This housing carries the last two axes of a robot arm. Datum: its rear mounting face, x along the roll axis, y along the bend axis at x = 278.

- Rear: a flange 150 mm across with a 110 mm recess, six M6 threads at radius 69 (three near the top, three near the bottom), and a 6 mm dowel 45 mm off the axis. Cables enter in the middle.
- Bend reducer: 115 mm flange seated at y = -38, 90 mm body, twelve M4 on 102 mm. The same screws hold a ring on the flange's back, 115.5 mm outside, from y = -47 to -68; five of the near cover's eleven M4 screws go into it.
- Far side of the bend axis: a ball bearing, 100 mm outside, at y = 37 to 47.
- Between them a head turns 115 degrees each way; it spans y = -27.5 to 30.
- Two motors, 60 mm square and 126 mm long, lie across, at x = 143 facing -y and x = 73 facing +y. Each drives a belt to the bend axis. Each hangs on a plate of 62 x 104 mm, 6 mm thick, slotted for four M4 at 36 x 92 mm, which slides along x to tighten the belt.
- A 6 mm pin sets the head's zero: it goes through the far side into the head, 56 mm from the bend axis and 22.5 degrees above x. An earth lead needs an M5 thread inside.

Design the rear for 580 N m of bending, the roll bearing's limit. Keep it light, and closed to IP54. 300 a year.

A fork with a motor bay behind it follows from the list. I sand-cast it in A356-T6 with two cores, one for the bay and one for the fork's gap, and mill it from five sides.

The motors are almost as long as the housing is wide, so they lie side by side, facing opposite ways. Each hangs on a ledge at y = 57.5 or -57.5, with 9 mm of metal for the plate's screws. The belts run outside the ledges. Flat rims at y = 68 and -68 take a cover on each side.

The fork's inner faces stand at -29 and 35. The near one is milled, because the head turns 1.5 mm from it. Holding the head on both sides spares the reducer's bearing.

The six rear screws can't be reached from inside. Two troughs, above and below the neck, let them in from the front and leave a 13 mm lip under their heads. The cables pass through a slot of 32 x 100 mm between them.

CAD program (FreeCAD, mm):

```python
"""Wrist housing."""

import math
import FreeCAD as App
import Part
from FreeCAD import Vector


def polar(radius, angle, centre=(0, 0)):
    return centre[0] + radius * math.cos(math.radians(angle)), centre[1] + radius * math.sin(math.radians(angle))


def circle_of(pcd, count, start=0, centre=(0, 0)):
    return [polar(pcd / 2, start + 360 * k / count, centre) for k in range(count)]


def grid_of(across, along, centre=(0, 0)):
    return [(centre[0] + a * across / 2, centre[1] + b * along / 2) for a, b in ((1, 1), (-1, 1), (-1, -1), (1, -1))]


def shifted(spots, centre):
    return [(centre[0] + a, centre[1] + b) for a, b in spots]


def oblong(a0, a1, b0, b1, radius=0):
    return [(a0, b0, radius), (a1, b0, radius), (a1, b1, radius), (a0, b1, radius)]


def belt_centres(teeth, small, large):
    """Distance between two pulleys under a belt of so many teeth."""
    straight = (teeth - (small + large) / 2) * BELT_PITCH / 4
    return straight + math.sqrt(straight ** 2 - ((large - small) * BELT_PITCH / math.tau) ** 2 / 2)


FOREARM_LENGTH = 1110  # from the elbow's axis to the bend axis (J5), along the roll axis
ZERO_PIN = 6  # one pin sets the zero of each axis: it goes through a reamed hole in one link into the next
CENTRE = (0, 0)
STOCK = 3  # on the machined faces of castings
PLAY = 0.03  # taken off a spigot that slides into its bore
WIDE_PLAY = 0.05  # more play in a pilot that is too large for the boring head and is milled round
SCREW_PITCHES = {3: 0.5, 4: 0.7, 5: 0.8, 6: 1, 8: 1.25, 10: 1.5, 12: 1.75}
WAVE_25_OD, WAVE_25_FLANGE, WAVE_25_BODY = 115, 9, 90
WAVE_25_CASE_SPOTS, WAVE_25_CASE_SCREW = circle_of(102, 12, 7.5), 4
BELT_PITCH = 5
MOTOR_TEETH = 32
J5_TEETH = 32
J6_TEETH = 40
J5_BELT = 86
J6_BELT = 118
J5_BEARING = (80, 100, 10)
MOTOR_PLATE_SCREWS = (36, 92)
J4_OD = 150
WRIST_X = 832
WRIST_SPIGOT = (110, 3)
J5 = (FOREARM_LENGTH - WRIST_X, 0)
WRIST_HALF = 63
WRIST_RIM = 68
WRIST = [(*J5, WRIST_HALF), (44, WRIST_HALF - 36, 36), (44, 36 - WRIST_HALF, 36)]
WRIST_NECK = [(0, -WRIST_SPIGOT[1] - STOCK, 0), (J4_OD / 2 - 1, -WRIST_SPIGOT[1] - STOCK + 2, 0), (J4_OD / 2, 12, 12), (WRIST_HALF - 2, 120, 0), (0, 122, 0)]
FORK = (-29, 35, J5[0] - 94)  # inner faces of the cheeks, their root
J5_MOTOR_SPOT = (J5[0] - belt_centres(J5_BELT, MOTOR_TEETH, J5_TEETH), 0)
J6_MOTOR_SPOT = (J5[0] - belt_centres(J6_BELT, MOTOR_TEETH, J6_TEETH), 0)
MOTOR_LEDGE, LEDGE_WALL, J5_SEAT, BAY_END = 57.5, 9, -47, FORK[2] - 7
WRIST_BAY, WRIST_CABLE_WAY, LEDGE_START = oblong(24.5, BAY_END, -41, 41, 6), oblong(-16, 16, -50, 50, 14), 22
NEAR_POCKET, FAR_POCKET = [[(*J5, d / 2 - STOCK), (J5[0] - 75, 32, 14), (J5[0] - 75, -32, 14)] for d in (WAVE_25_OD + 1, J5_BEARING[1])]  # in the cheeks
FAR_POCKET_FLOOR = 57
WRIST_SPOTS, WRIST_SCREW_X = [polar(69, middle + turn) for middle in (90, 270) for turn in (-10, 0, 10)], 13  # they lie in a trough above and below the neck
J5_ZERO = (56, 22.5)  # radius and angle of the pin, under the far cover
COVER_J5_SPOTS = [polar(54, angle) for angle in (0, 45, -45, 90, -90)]  # the covers' screws round J5; those of the near one go into the ring on the reducer's flange
COVER_BAY_SPOTS = [(x, side * z) for x, z in ((J5_MOTOR_SPOT[0] - 11, 58), (56, 58), (15, 22)) for side in (1, -1)]
WRIST_COVER_SPOTS = shifted(COVER_J5_SPOTS, J5) + COVER_BAY_SPOTS
REDUCER_FLOOR = J5_SEAT + WAVE_25_FLANGE
WAYS = {"+X": Vector(1, 0, 0), "-X": Vector(-1, 0, 0), "+Y": Vector(0, 1, 0), "-Y": Vector(0, -1, 0), "+Z": Vector(0, 0, 1), "-Z": Vector(0, 0, -1)}


def across(axis, at):
    """The plane square to an axis, whose sketch coordinates are the two others: (y, z), (x, z) or (x, y)."""
    turn = {"X": App.Rotation(Vector(1, 1, 1), 120), "Y": App.Rotation(Vector(1, 0, 0), 90), "Z": App.Rotation()}[axis[-1]]
    return App.Placement(WAYS["+" + axis[-1]] * at, turn)


def contour(corners):
    """A polygon with rounded corners."""
    points, bends, edges = [Vector(a, b, 0) for a, b, _ in corners], [], []
    for k, (point, (_, _, radius)) in enumerate(zip(points, corners)):
        back, on = (points[k - 1] - point).normalize(), (points[(k + 1) % len(points)] - point).normalize()
        half = back.getAngle(on) / 2
        if radius:
            leg = radius / math.tan(half)
            middle = point + (back + on).normalize() * (radius / math.sin(half) - radius)
            bends.append((point + back * leg, middle, point + on * leg))
        else:
            bends.append((point, None, point))
    for (start, middle, end), following in zip(bends, bends[1:] + bends[:1]):
        if middle is not None:
            edges.append(Part.Arc(start, middle, end).toShape())
        if (following[0] - end).Length > 1e-6:
            edges.append(Part.LineSegment(end, following[0]).toShape())
    return Part.Wire(edges)


def band(circles, inset=0):
    """The outline of a band round (a, b, radius) circles, given anticlockwise."""
    circles, angles, edges = [(a, b, radius - inset) for a, b, radius in circles], [], []
    for (a, b, r), (c, d, s) in zip(circles, circles[1:] + circles[:1]):
        angles.append(math.atan2(d - b, c - a) - math.acos((r - s) / math.hypot(c - a, d - b)))
    for k, (a, b, r) in enumerate(circles):
        following = circles[(k + 1) % len(circles)]
        begin, sweep = angles[k - 1], (angles[k] - angles[k - 1]) % math.tau
        start, middle, end = [Vector(a + r * math.cos(t), b + r * math.sin(t), 0) for t in (begin, begin + sweep / 2, begin + sweep)]
        out = Vector(math.cos(angles[k]), math.sin(angles[k]), 0)
        edges.append(Part.Arc(start, middle, end).toShape())
        edges.append(Part.LineSegment(end, Vector(following[0], following[1], 0) + out * following[2]).toShape())
    return Part.Wire(edges)


def drafted(axis, sections):
    """Lofts through (level, outline) pairs along an axis."""
    return Part.makeLoft([outline.transformed(across(axis, at).toMatrix()) for at, outline in sections], True, True)


def prism(axis, corners, start, end):
    outline = contour(corners).transformed(across(axis, start).toMatrix())
    return Part.Face(outline).extrude(WAYS["+" + axis[-1]] * (end - start))


def turned(profile, way, at, spot=CENTRE):
    """Revolves (radius, height) or (radius, height, fillet) points about the line through a spot that looks along `way`."""
    section = Part.Face(contour([(*point, 0)[:3] for point in profile]))
    base = across(way, at).multVec(Vector(spot[0], spot[1], 0))
    place = App.Placement(base, App.Rotation(Vector(0, 1, 0), WAYS[way]))
    return section.revolve(Vector(0, 0, 0), Vector(0, 1, 0), 360).transformed(place.toMatrix())


def holes(way, at, spots, d, depth, kind="drill", through=False):
    """Holes made from the side `way`, from a face at `at`. kind: drill, ream, tap."""
    r, floor = d / 2, [(0, -depth)]
    if kind == "tap" and not through:
        pitch = SCREW_PITCHES[d]
        core, drilled = (d - pitch) / 2, depth + 3 * pitch
        floor = [(0, -drilled), (core, -drilled), (core, -depth)]
    profile = [*floor, (r, -depth), (r, 0.5), (0, 0.5)]
    return Part.makeCompound([turned(profile, way, at, spot) for spot in spots])


def seat(way, spot, d, top, floor, lead=0, island=0):
    """A round bore or face, cut from the side `way` between the levels top and floor. lead: chamfer at its mouth. island: what stays in its middle."""
    r, depth = d / 2, abs(top - floor)
    mouth = [(r, -lead), (r + lead, 0), (r + lead, 0.5)] if lead else [(r, 0.5)]
    return turned([(island / 2, -depth), (r, -depth), *mouth, (island / 2, 0.5)], way, top, spot)


def flat(way, corners, top, floor):
    """A face or pocket with an outline of (a, b, radius) corners, cut from the side `way` between the levels top and floor."""
    return prism(way, corners, floor, top + (1 if way[0] == "+" else -1))


def cut(shape, *tools):
    for tool in tools:
        shape = shape.cut(tool)
    return shape


def wrist_body():
    body = drafted("Y", [(at, band(WRIST, inset)) for at, inset in ((-WRIST_RIM - STOCK, 0.1), (0, -1.4), (WRIST_RIM + STOCK, 0.1))])
    body = body.fuse(turned(WRIST_NECK, "+X", 0)).removeSplitter()
    near = [(-WRIST_RIM - STOCK - 1, 0), (REDUCER_FLOOR - STOCK - 3, 1), (REDUCER_FLOOR - STOCK, 4)]
    far = [(WRIST_RIM + STOCK + 1, 0), (FAR_POCKET_FLOOR + 3, 0.5), (FAR_POCKET_FLOOR, 3)]
    return cut(
        body,
        drafted("Y", [(at, band(NEAR_POCKET, inset)) for at, inset in near]),
        drafted("Y", [(at, band(FAR_POCKET, inset)) for at, inset in far]),
    )


def wrist_room():
    """The motor bay."""
    half = MOTOR_LEDGE - LEDGE_WALL
    levels = [(-half, 4), (4 - half, 0), (half - 4, 0), (half, 4)]
    return [
        drafted("Y", [(at, contour(oblong(24.5 + inset, BAY_END - 1 - inset, inset - 55, 55 - inset, 12 - inset))) for at, inset in levels]),
        prism("Y", WRIST_BAY, -WRIST_RIM - 8, WRIST_RIM + 8),
        prism("X", WRIST_CABLE_WAY, -WRIST_SPIGOT[1] - STOCK - 1, 40),
    ]


def wrist_fork_gap():
    near, far = REDUCER_FLOOR - STOCK - 1, FAR_POCKET_FLOOR + 2
    return [
        prism("Z", oblong(FORK[2], J5[0] + 90, FORK[0] + STOCK, FORK[1], 8), -80, 80),
        Part.makeCylinder(WAVE_25_BODY / 2 - STOCK, -near, Vector(J5[0], near, J5[1]), WAYS["+Y"]),
        Part.makeCylinder(J5_BEARING[1] / 2 - 5, far, Vector(J5[0], 0, J5[1]), WAYS["+Y"]),
    ]


rim = oblong(-2, J5[0] + WRIST_HALF + 8, -WRIST_HALF - 8, WRIST_HALF + 8)
ledge = oblong(LEDGE_START, BAY_END + 2, -53.5, 53.5, 8)
trough = oblong(WRIST_SCREW_X, 110, -23, 23, 6)

wrist = cut(wrist_body(), *wrist_room(), *wrist_fork_gap())
wrist = cut(
    wrist,
    seat("-X", CENTRE, J4_OD + 10, -WRIST_SPIGOT[1] - STOCK, -WRIST_SPIGOT[1]),
    seat("-X", CENTRE, J4_OD + 10, -WRIST_SPIGOT[1], 0, island=WRIST_SPIGOT[0] - PLAY - WIDE_PLAY),
    holes("-X", 0, WRIST_SPOTS, 6.6, WRIST_SCREW_X, through=True),
    holes("-X", -WRIST_SPIGOT[1], [(45, 0)], 6, 9, "ream"),
    flat("+Z", trough, J4_OD / 2 + 1, WRIST_HALF - 1),
    flat("-Z", trough, -J4_OD / 2 - 1, 1 - WRIST_HALF),
    flat("+Z", oblong(FORK[2] + 4, J5[0] + 90, FORK[0], FORK[0] + 20, 10), WRIST_HALF + 2, -WRIST_HALF - 2),  # the head turns beside it
)
wrist = cut(
    wrist,
    flat("-Y", rim, -WRIST_RIM - 8, -WRIST_RIM),
    flat("-Y", ledge, -WRIST_RIM, -MOTOR_LEDGE),
    seat("-Y", J5, WAVE_25_OD + 1, -WRIST_RIM, REDUCER_FLOOR),
    seat("-Y", J5, WAVE_25_BODY, REDUCER_FLOOR, FORK[0] + STOCK + 1, 0.5),
    holes("-Y", REDUCER_FLOOR, shifted([(a, -b) for a, b in WAVE_25_CASE_SPOTS], J5), WAVE_25_CASE_SCREW, FORK[0] - REDUCER_FLOOR, "tap", True),
    holes("-Y", -WRIST_RIM, COVER_BAY_SPOTS, 4, 8, "tap"),
    holes("-Y", -MOTOR_LEDGE, grid_of(*MOTOR_PLATE_SCREWS, J5_MOTOR_SPOT), 4, LEDGE_WALL, "tap", True),
    holes("-Y", -MOTOR_LEDGE, [(90, 47)], 5, LEDGE_WALL, "tap", True),  # both ledges are left bare
)
wrist = cut(
    wrist,
    flat("+Y", rim, WRIST_RIM + 8, WRIST_RIM),
    flat("+Y", ledge, WRIST_RIM, MOTOR_LEDGE),
    seat("+Y", J5, J5_BEARING[1], WRIST_RIM, FORK[1] - 1, 0.5),
    holes("+Y", WRIST_RIM, WRIST_COVER_SPOTS, 4, 8, "tap"),
    holes("+Y", MOTOR_LEDGE, grid_of(*MOTOR_PLATE_SCREWS, J6_MOTOR_SPOT), 4, LEDGE_WALL, "tap", True),
    holes("+Y", WRIST_RIM, [polar(*J5_ZERO, J5)], ZERO_PIN, WRIST_RIM - FORK[1], "ream", True),
)

result = wrist.removeSplitter()
Part.show(result)
```
